The video processor on a small drone's main board must be screened from the radio, which works at 2.4 and 5.8 GHz, and its 0.8 W of heat led away through the screen. The chip is 9 × 9 mm, stands 1.2 mm off the board, and sits 3.4 mm to one side of the middle of the free area, which is 21.6 mm across and 19 mm along. A soft thermal pad, 0.65 mm thick as cut and 0.5 mm when squeezed, lies on the chip, and another one joins the screen to a metal plate whose near face is 2.4 mm from the board. Tracks with vias cross the screen's edge on the board's surface and need 0.3 mm of air above them; along each side there is ground copper for two solder joints, 6.8 mm either side of the middle on the long sides and 4.5 mm on the short ones. It goes through reflow or hand soldering. 30,000 a year.

The stack of heights settles the depth: chip 1.2 mm plus pad 0.5 mm puts the inside of the lid at 1.7 mm. With 0.2 mm sheet the outside is at 1.9 mm, and the second pad fills the 0.5 mm to the plate. The pad on the chip holds a loose can 0.15 mm off its copper, so the can is pressed down while its feet are soldered by hand; left to itself in reflow, it would stand clear of its joints.

Nickel silver solders without plating and folds well. At this volume a die blanks a cross and folds up four walls, with an inside bend radius of 0.2 mm. The walls stop 0.9 mm short of each corner, so the folds do not collide; these small openings are the price of a one-piece can.

At 19 × 16 mm it covers the chip and some parts round it, and stays inside the free area. The walls end in 14 feet that reach down to ground copper, four on each long side and three on each short one. The gaps between them are 2 mm wide and leave 0.3 mm of air over the tracks.

Two feet on each side, 2.6 mm wide, would be too few to screen the chip well. Between them they would leave slots 11 mm long on the long sides and 6.4 mm on the short ones, where a slot should stay under a twentieth of the wavelength, 2.6 mm at 5.8 GHz; one of 11 mm holds back only about 7 dB, one of 2 mm about 22 dB. The feet next to the corners run to the ends of their walls, since the gap round each corner would otherwise be 3.6 mm long; so it is 1.8 mm.

All this needs more ground copper than two joints a side, which is asked of the main board's designer. On the long sides it should run from 1 to 3.5 mm and from 5.5 to 8.6 mm either side of the middle; on the short ones, 1.25 mm either side of the middle and again from 3.25 to 7.1 mm. The tracks must be led through the gaps, for a foot that stands on a track can short it.

The part in build123d (millimetres):

```python
"""Shield can."""

from functools import cache
from build123d import *

CAN_SIZE = (19, 16, 1.9)
CAN_T = 0.2
CAN_PITCH, CAN_GAP, CAN_LIFT = 4.5, 2, 0.3  # pitch, width and height of the gaps between the can's feet, which let the board's tracks through and stay too short for 5.8 GHz


def bent_strip(plane, points, t, width):
    """Sheet of thickness t along a middle line whose bends have an inside radius of t."""
    with BuildPart() as strip:
        with BuildSketch(plane):
            with BuildLine():
                FilletPolyline(*points, radius=1.5 * t)
            trace(line_width=t)
        extrude(amount=width / 2, both=True)
    return strip.part


CAN_RELIEF = 0.9


@cache
def make_shield_can():
    """Its lid lies on z = 0, its four walls stand up, and each ends in three or four feet that are soldered."""
    x, y, height = CAN_SIZE[0] / 2 - CAN_T / 2, CAN_SIZE[1] / 2 - CAN_T / 2, CAN_SIZE[2]
    with BuildPart() as can:
        for plane, half, across in ((Plane.XZ, x, CAN_SIZE[1]), (Plane.YZ, y, CAN_SIZE[0])):
            add(bent_strip(plane, [(-half, height), (-half, CAN_T / 2), (half, CAN_T / 2), (half, height)], CAN_T, across - 2 * CAN_RELIEF))
        with BuildSketch(Plane.XY.offset(height)):
            with GridLocations(CAN_PITCH, 2 * y, 3, 2):
                Rectangle(CAN_GAP, 2 * CAN_T)
            with GridLocations(2 * x, CAN_PITCH, 2, 2):
                Rectangle(2 * CAN_T, CAN_GAP)
        extrude(amount=-CAN_LIFT, mode=Mode.SUBTRACT)
    return can.part


result = make_shield_can()
```
